Bare board for the light sensor of a motor encoder; only its outline, thickness and pin holes are wanted here. It lies flat on a plastic base and points at the motor's axis, from which all distances run.

The sensor is centred at 14.5 mm and is 0.9 mm high. Its face must lie 1.7 mm above the base. On the base, an end stop stands at 9.4 mm and two side stops 10.2 mm apart, from 10 to 14 mm.

A header of nine pins, 0.4 mm square at 1.27 mm pitch, stands in a row across the board at 21.8 mm. Its body measures 2.1 x 11.43 mm. Its pins stand out 0.8 mm below the board, past the edge of the base, which ends at radius 20.5. A dust ring crosses the board between 17.1 and 18.5 mm, with an opening 13.6 mm wide. Ribs inside the cover begin at radius 25.6.

The surroundings reach 90 °C. 50,000 are needed a year.

Thickness comes first: 1.7 mm to the sensor's face less 0.9 for the sensor leaves a 0.8 mm board. High-temperature FR4 suits the 90 °C around it, and the outline is routed.

The inner end is a tongue 10 mm wide that stops at 9.5 mm from the axis. This leaves 0.1 mm to each of the three stops, so the board is placed by hand. The stops only locate it; glue holds it down on the base, so it needs no screws.

The header's body is 11.43 mm long and wouldn't fit on the tongue. From 16.3 to 17.8 mm the board widens to 13 mm, which leaves 0.8 mm beyond each end of the header and 0.3 mm to each side of the ring's opening. It ends at 24 mm, where its corners are at radius 24.9 and clear the cover's ribs.

A 0.4 mm square pin is 0.57 across its corners, so the nine holes are 0.65 mm.

The model, in build123d:

```python
"""Detector board."""

from build123d import *

DETECTOR_T, DETECTOR_X, DETECTOR_W = 0.8, (-24, -17.8, -9.5), (13, 10)
HEADER_X, HEADER_PINS, HEADER_PITCH, HEADER_HOLE = -21.8, 9, 1.27, 0.65
HEADER_Y = [(k - (HEADER_PINS - 1) / 2) * HEADER_PITCH for k in range(HEADER_PINS)]
CUT = Mode.SUBTRACT


def detector_outline():
    (tail, step, tip), (wide, narrow) = DETECTOR_X, DETECTOR_W
    half = [(tip, narrow / 2), (step + 1.5, narrow / 2), (step, wide / 2), (tail, wide / 2)]
    return half + [(x, -y) for x, y in reversed(half)]


with BuildPart() as part:
    with BuildSketch():
        Polygon(*detector_outline(), align=None)
        with Locations([(HEADER_X, y) for y in HEADER_Y]):
            Circle(HEADER_HOLE / 2, mode=CUT)
    extrude(amount=DETECTOR_T)

result = part.part
```
